Along each side of a small carrier's platform, a member joins two corner posts and carries part of the platform's load.

- Posts are 25 mm square, with 515 mm between their faces
- Platform pads press down 90 mm to each side of the member's middle, through a plastic skin that rests on its top face
- Worst load 370 N at each pad, from a 100 kg tote standing off centre
- Width no more than the posts'
- It becomes part of a welded steel frame that is then powder coated
- Indoor use; quantity 400 a year

Square tube matches the posts' 25 mm width, gives the skin a flat seat and needs only two saw cuts. In S235 it welds straight to the posts.

Taking the ends as free to turn, the bending moment is 370 N x (257.5 - 90) mm = 62 N m. A 2 mm wall leaves about 985 mm³ at the weakest section, the middle, where a hole pierces the lower wall. The stress there is about 63 MPa, and the rail sags just over half a millimetre. A solid bar would weigh more than three times as much for strength that isn't needed.

The 6 mm hole lets hot air out while the ends are welded shut. It is in the lower wall, so the seat on top stays whole.

CAD program (FreeCAD, mm):

```python
"""Long rail."""

import FreeCAD as App
import Part
from FreeCAD import Vector

POST_X = 270
TUBE = 25
TUBE_R = 4
RAIL_WALL = 2
VENT = 6
LONG_RAIL_L = 2 * POST_X - TUBE


def rounded_bar(size, radius, length):
    bar = Part.makeBox(length, size, size, Vector(-length / 2, -size / 2, -size / 2))
    long_edges = [e for e in bar.Edges if abs(e.BoundBox.XLength - length) < 0.01]
    return bar.makeFillet(radius, long_edges)


length = LONG_RAIL_L

outer = rounded_bar(TUBE, TUBE_R, length)
inner = rounded_bar(TUBE - 2 * RAIL_WALL, TUBE_R - RAIL_WALL, length)
tube = outer.cut(inner)
vent = Part.makeCylinder(VENT / 2, TUBE, Vector(0, 0, -TUBE))
tube = tube.cut(vent)  # lets the air out while it is welded

result = tube
Part.show(result)
```
